We need a rear plate for a hollow-shaft servomotor, 2,400 a year. It must hold the shaft's rear bearing, which alone fixes the rotor lengthwise against a 120 N spring.

Take z = 0 at the rear face of the motor housing, plus toward the winding. The housing is 91.9 mm outside and 80 mm inside, with four M3 threads on an 86 mm circle from 45°. The bearing is 52 × 7 mm and ends at z = 3, where a flat retainer clamps it with three M3 screws on a 61 mm circle from 90°.

A brake or encoder lies against the plate at z = −8. Its spigot is 47.98 mm across and 2 mm high, and must run true to the shaft. It brings three M3 screws on a 70 mm circle from 0°; three more, from 60°, hold the parts behind it. The brake's torque is 4.5 N m. The winding's lead, in a bush for a 7.5 mm hole, leaves at 150°, 34 mm from the axis.

Three fits have to agree here: housing, bearing, and brake or encoder. I turn the plate from 6061-T6 and cut the spigot, the bearing seat and the bore behind it in one chucking, from the spigot's side.

A spigot of 79.96 × 2.8 mm enters the housing. The bearing seat is 52.01 mm and 6.80 to 6.85 mm deep, so the outer ring stands proud of the spigot's face, under the retainer. Its floor is a shoulder round a 48 mm bore. That shoulder takes the spring's 120 N, and the bore behind it centres the brake or encoder.

The seat is shallower than the bearing so that the retainer surely clamps it. Rings of this size may be up to 0.12 mm narrower than 7 mm; in a seat 7 mm deep, the flat retainer would then rest on the spigot and leave the ring that much play, with only the spring to hold it. At 6.80 to 6.85 mm, every ring stands 0.03 to 0.20 mm proud. The model below has the seat at 6.8 mm.

The plate is 8 mm thick outside the spigot. All nine M3 threads go right through its 10.8 mm, so they can be drilled and tapped from one side. The brake loads its three screws with only 4.5 / 0.035 / 3 = 43 N each. The rim is 91.6 mm across, just inside the housing's outline.

The model, in FreeCAD:

```python
"""End plate 92."""

import math
import FreeCAD as App
import Part
from FreeCAD import Vector

LEAD_IN = 0.5
SLIP = 0.04
TIGHT = 0.02
CLEAR = {3: 3.4}
PILOT = 3  # the bearing's end, from the motor housing's rear face
PROUD = 0.2  # the spigot ends this far short of it, so that the retainer clamps narrow rings too; seat depth +0.05/0


def circle_of(count, d, first=0):
    return [(d / 2 * math.cos(a), d / 2 * math.sin(a)) for a in (math.radians(first + 360 * k / count) for k in range(count))]


# Diameters of a hollow-shaft servomotor that is built into its joint.
case = 92
stator = 80
bearing = 52
brake_circle = 70
lead_hole = 7.5

pilot = bearing - 4  # centres brake and encoder on the rear bearing, within 0.05
case_circle = (case + stator) / 2
brake_screws = circle_of(3, brake_circle)
tail_screws = circle_of(3, brake_circle, 60)
retainer_screws = circle_of(3, bearing + 9, 90)
lead_way = circle_of(1, brake_circle - 2, 150)

BEARING_WIDE = 7
END_PLATE = 8


def end_plate():
    """The rear bearing locates the rotor: the retainer clamps its outer ring on this shoulder, whose bore (H7) takes the spigot of brake or encoder."""
    floor, spigot = PILOT - BEARING_WIDE, PILOT - PROUD
    flange_r, spigot_r = (case - 0.4) / 2, (stator - SLIP) / 2
    pilot_r, seat_r = pilot / 2, (bearing + TIGHT / 2) / 2

    # The corners (r, z) of the stepped outside and bore, with a chamfer on each free edge.
    outside = [
        (flange_r - LEAD_IN, -END_PLATE),
        (flange_r, -END_PLATE + LEAD_IN),
        (flange_r, -LEAD_IN),
        (flange_r - LEAD_IN, 0),
        (spigot_r, 0),
        (spigot_r, spigot - LEAD_IN),
        (spigot_r - LEAD_IN, spigot),
    ]
    bore = [
        (pilot_r + LEAD_IN, -END_PLATE),
        (pilot_r, -END_PLATE + LEAD_IN),
        (pilot_r, floor - LEAD_IN),
        (pilot_r + LEAD_IN, floor),
        (seat_r, floor),
        (seat_r, spigot - LEAD_IN),
        (seat_r + LEAD_IN, spigot),
    ]
    points = [Vector(r, 0, z) for r, z in outside + bore[::-1]]
    profile = Part.Face(Part.makePolygon(points + points[:1]))
    piece = profile.revolve(Vector(0, 0, 0), Vector(0, 0, 1), 360)

    # All holes go right through.
    holes = []
    for spots, d in [
        (circle_of(4, case_circle, 45), CLEAR[3]),
        (brake_screws + tail_screws + retainer_screws, 3),
        (lead_way, lead_hole),
    ]:
        for x, y in spots:
            holes.append(Part.makeCylinder(d / 2, END_PLATE + spigot + 2, Vector(x, y, -END_PLATE - 1)))
    return piece.cut(holes)


result = end_plate()
Part.show(result)
```
